This part holds a small push solenoid upright over a brake pin inside a robot joint. Take the pin's axis on the housing's deck as origin, with y pointing away from the joint's axis. The solenoid is 10 mm square, starts 11.5 mm above the deck, and has two M2 threads in its side at x = −5, 16.5 and 26.5 mm up. The deck has M3 threads at (−13.2, −1.5) and (−19.5, −4.5). A ratchet sweeps past between 3.8 and 6.2 mm above the deck, up to y = −2.1; its radius is 45.9 mm in one joint size and 33.4 in the other. The housing's wall stands round the joint's axis at a radius of at least 54 mm in the first size and 41.5 in the second. Two circuit boards, 15.5 and 25 mm above the deck, are notched from x = −9.5 to 6.5 and outward from y = −6. The pin's collar is Ø9. The solenoid pushes with up to 4 N. 2,400 are needed a year.

A 4 N push needs little metal; the difficulty is the ratchet. One bent strip of 1.52 mm galvanised steel does it, laser cut, and one shape serves both joint sizes.

The foot runs under the ratchet. Sheet plus a 1.65 mm button head makes 3.17 mm, which leaves 0.63 below the teeth. The leg is only 6 mm wide at the bottom, with its edge at y = −1.5, and passes the teeth by about 0.9 mm. Above them it widens to 9 mm behind the solenoid. The foot bends away from the pin, so the collar has 0.5 mm of room.

The push bends the foot with 4 × 13.2 = 53 N mm, or 23 MPa in the 6 mm strip.

CAD program (CadQuery, mm):

```python
"""Solenoid bracket."""

import math

import cadquery as cq

CLEAR = {2: 2.4, 2.5: 2.9, 3: 3.4, 4: 4.5, 5: 5.5, 6: 6.6, 10: 11}
PIN_TOP = 6.5
PIN_STROKE = 3.5
SOLENOID = 10
SOLENOID_LENGTH = 20
SOLENOID_HOLES = (5, 15)
ROD_HEAD = (3, 1.5)
BRACKET = 1.52
SOLENOID_BASE = PIN_TOP + ROD_HEAD[1] + PIN_STROKE
BRACKET_HOLES = ((-13.2, -1.5), (-19.5, -4.5))  # from the catch pin


def bracket_faces():
    """The foot as (x, y) and the leg as (y, z), each from the end of the bend."""
    bend, base = 2 * BRACKET, SOLENOID_BASE
    x, top = -SOLENOID / 2 - bend, base + SOLENOID_LENGTH - 1
    foot = [(x, 4.5), (-14, 3), (-23, -2), (-23, -8), (-17, -8), (x - 1.5, -4.5), (x - 1.5, -1.5), (x, -1.5)]
    return foot, [(-1.5, bend), (-1.5, 8), (-4.5, base), (-4.5, top), (4.5, top), (4.5, bend)]


foot, leg = bracket_faces()

foot_plate = (
    cq.Workplane("XY")
    .polyline(foot).close()
    .pushPoints(BRACKET_HOLES).circle(CLEAR[3] / 2)
    .extrude(BRACKET)
)

leg_plate = (
    cq.Workplane("YZ", origin=(-SOLENOID / 2, 0, 0))
    .polyline(leg).close()
    .pushPoints([(0, SOLENOID_BASE + z) for z in SOLENOID_HOLES]).circle(CLEAR[2] / 2)
    .extrude(-BRACKET)
)

# quarter ring about the inside of the corner
outer, inner = 2 * BRACKET, BRACKET
c45 = math.sqrt(0.5)
bend = (
    cq.Workplane("XZ", origin=(foot[0][0], leg[0][0], 2 * BRACKET))
    .moveTo(0, -outer)
    .threePointArc((outer * c45, -outer * c45), (outer, 0))
    .lineTo(inner, 0)
    .threePointArc((inner * c45, -inner * c45), (0, -inner))
    .close()
    .extrude(-(leg[-1][0] - leg[0][0]))
)

result = foot_plate.union(bend).union(leg_plate)
```
